An 80 kg driverless towing vehicle rides on swivel castors. This part joins one front castor to the welded steel frame. Datum: the castor's swivel axis and the face its plate bears on; y points outward.

- Castor plate 67 long and 77 across, with four M8 screws from below at 51.5 × 61.5. The wheel sweeps a radius of 68, starting 25 below the datum.
- The frame's base plate lies 64 below the datum. It has a 144 hole round the axis and a strip of plate outside it, out to y = 82.
- An upright frame wall has its outer face at y = −77. At datum height it has a window that ends 7 behind the axis; ahead of that it is solid.
- A bumper slides past at y = 85 and comes back to 39 ahead of the axis.
- Load: 400 N upward at the wheel, which stands 30 off the swivel axis, when the front pair carries the whole vehicle.
- Dry, indoors; 400 a year.

The castor needs a level seat with support on both sides of its wheel. The frame wall already stands on the inner side, so the part is an angle: a top that runs out from the wall, and one leg down to the strip of base plate.

I cut it from 4 mm S235 and bend it once, since it is welded to a steel frame. With 400 N in the middle of a 150 mm span, the top would see 15 N m. But when the wheel swings sideways it stands 30 off the middle, and the support on that side takes 280 N at 75 mm: 21 N m. At 70 mm wide that is 113 MPa, under half of the steel's yield.

The 70 mm width covers the castor's plate and ends 35 ahead of the axis, 4 short of the bumper. The leg's inner face is at 73, which clears the wheel by 5. Because of the window, about 42 mm of the inner edge meets solid wall and can be welded.

Four 10.5 mm holes take the pilots of M8 weld nuts, so the castor is bolted from below with one tool.

The model, in CadQuery:

```python
"""Front seat. An angle from the side wall out to a leg on +y, which leaves the way ahead of the castor free for the bumper and for the view of the vehicle's laser scanner. The castor's plate lies on z = 0."""

import cadquery as cq

SKIRT_Z = 30
BASE_T = 6
FLOOR = SKIRT_Z + BASE_T
FRAME_T, FRAME_BEND = 4, 4
WALL_T = 5
WALL_Y = 98
CASTOR_Y = 180
CASTOR_H = 100
CASTOR_BOLTS = (51.5, 61.5)
FRONT_SEAT_LEG = 73
FRONT_SEAT_W = 70
WELD_NUT_HOLE = 10.5

wall, foot = WALL_Y + WALL_T - CASTOR_Y, FLOOR - CASTOR_H
leg = FRONT_SEAT_LEG + FRAME_T
seat = (
    cq.Workplane("YZ")
    .polyline([(wall, 0), (FRONT_SEAT_LEG, 0), (FRONT_SEAT_LEG, foot), (leg, foot), (leg, FRAME_T), (wall, FRAME_T)])
    .close()
    .extrude(FRONT_SEAT_W / 2, both=True)
    .edges("|X and >Y and >Z")
    .fillet(FRAME_BEND + FRAME_T)
    .edges(cq.selectors.NearestToPointSelector((0, FRONT_SEAT_LEG, 0)))
    .fillet(FRAME_BEND)
    .faces(">Z")
    .workplane(origin=(0, 0, 0))
    .rarray(*CASTOR_BOLTS, 2, 2)
    .hole(WELD_NUT_HOLE)
)

result = seat
```
